We need the beam that stiffens the top of a robot's battery bay and holds up the deck; 40 a year. Take x = 0 at the inner face of the bay's upright 3 mm steel wall, y = 0 at mid-width and z = 0 at the deck's underside. The beam runs along y against that wall. Stay within 35 mm of the wall, 35 mm below the deck and y = ±226, where folded flanges begin under the deck.

Two M5 screws come down through the deck at y = ±115, 12.5 mm from the wall, and reach 12 mm below the deck. They need threads, and can only be reached from above. Deck load on this beam is 200 N. Under braking, the suspension pushes through the wall with up to 2 kN at y = ±182 and z = −26, by a bracket that reaches up to z = −15. A 25 mm square strut, centred at z = −12.5, takes that push from the beam's other side. Damp can get in.

The deck load is small. The 2 kN push decides the section, because it has to cross the beam without crushing it. A 25 × 25 × 2 mm square tube matches the strut's face. The push comes in at the tube's underside, so the bottom wall carries nearly all of it: 2,000 / (2 × 25) = 40 N/mm², far below the yield of S235. Mild steel also welds straight to the bay wall. It would rust in the damp, so it is painted with the bay once welded.

The tube is sawn to 451 mm, which leaves 0.5 mm to the flanges at each end. The 2 mm wall is too thin for a useful M5 thread, and nobody can hold a nut inside. Each screw position therefore has a 7 mm hole through the top wall only, countersunk to 10 mm, for a blind rivet nut that sits flush under the deck. The hollow section leaves room for the nut and the screw's tip.

The part in build123d (millimetres):

```python
"""Cross tube, about its own middle, which lies 12.5 mm from the wall and 12.5 mm below the deck's underside. z is up."""

from functools import cache
from build123d import *

BODY_W = 500
TAB_REACH = 24
RAIL_Y = 115
TUBE = 25
TUBE_WALL = 2
CROSS_L = BODY_W - 2 * TAB_REACH - 1
RIVET_NUT_D = 7
RIVET_NUT_SINK = 1.5
DOWN = (Align.CENTER, Align.CENTER, Align.MAX)
CUT = Mode.SUBTRACT


def drilled(d, depth):
    Cylinder(d / 2, depth, align=DOWN, mode=CUT)


def bored(d, depth, lead_in=0.5):
    drilled(d, depth)
    Cone(d / 2 - lead_in, d / 2 + lead_in, 2 * lead_in, align=DOWN, mode=CUT)


def tube(length, holes=()):
    with BuildPart() as bar:
        with BuildSketch(Plane.XZ):
            RectangleRounded(TUBE, TUBE, TUBE_WALL + 0.5)
            RectangleRounded(TUBE - 2 * TUBE_WALL, TUBE - 2 * TUBE_WALL, 0.5, mode=CUT)
        extrude(amount=length / 2, both=True)
        for y in holes:
            with Locations((0, y, TUBE / 2)):
                bored(RIVET_NUT_D, TUBE_WALL, RIVET_NUT_SINK)
    return bar.part


@cache
def make_cross_tube():
    return tube(CROSS_L, (-RAIL_Y, RAIL_Y))


result = make_cross_tube()
```
